Four cross members hold apart the two side walls of a carton gripper, two high and two low. We want a single design for all four. Its middle is the datum, in mm.

- The walls' inner faces are 272 apart. One M8 screw comes through each, on the member's axis.
- An upright bracing plate lies against one side of every member, with M8 screws at ±35.
- The lower two also carry the suction beam, by M8 screws from above at ±60 into threads beneath.
- The beam and its cartons weigh about 62 kg, shared by both, and are lifted at up to twice their weight.
- Indoor use, close to food packaging.
- 1,200 a year.

Square bar gives flat seats for wall, brace and beam without milling, so the tie is a 272 mm length of 30 × 30 mm 6061-T6, sawn, then drilled and tapped in a jig. It is left unpainted and tumbled to remove burrs.

Each end has an M8 thread 20 mm deep, 2.5 diameters, as suits aluminium. The brace's threads run right through at ±35, so the same piece fits at either end of the gripper. Plain Ø9 holes at ±60 let the beam's screws pass; in the upper pair they stay empty, which costs less than a second part.

Each lower tie carries 62 × 9.81 N at double weight, half at each hole. The holes lie 76 mm from the ends, so the bending moment is 304 × 0.076 = 23 N m. Across a Ø9 hole 21 mm of width remain, and the stress is 7 MPa. The seats and threads set the size, not strength.

The model, in CadQuery:

```python
"""Frame tie."""

import cadquery as cq

FRAME_W = 280
CHEEK_T = 4
TIE = 30
TIE_L = FRAME_W - 2 * CHEEK_T

# M8 end taps: drilled three pitches deeper than the thread
TAP_D = 8
PITCH = 1.25
TAP_DEPTH = 20
CORE_D = round(TAP_D - PITCH, 1)
CORE_DEPTH = TAP_DEPTH + 3 * PITCH

TIE_HOLES = [(0, 60), (0, -60)]
TIE_WEB_TAPS = [(35, 0), (-35, 0)]

result = (
    cq.Workplane("XY")
    .box(TIE, TIE_L, TIE)
    # tapped ends
    .faces(">Y").workplane(origin=(0, 0, 0))
    .cboreHole(CORE_D, TAP_D, TAP_DEPTH, CORE_DEPTH)
    .faces("<Y").workplane(origin=(0, 0, 0))
    .cboreHole(CORE_D, TAP_D, TAP_DEPTH, CORE_DEPTH)
    # plain through holes
    .faces(">Z").workplane(origin=(0, 0, 0))
    .pushPoints(TIE_HOLES)
    .hole(9)
    # web screws, tapped right through
    .faces(">X").workplane(origin=(0, 0, 0))
    .pushPoints(TIE_WEB_TAPS)
    .hole(TAP_D)
)
```
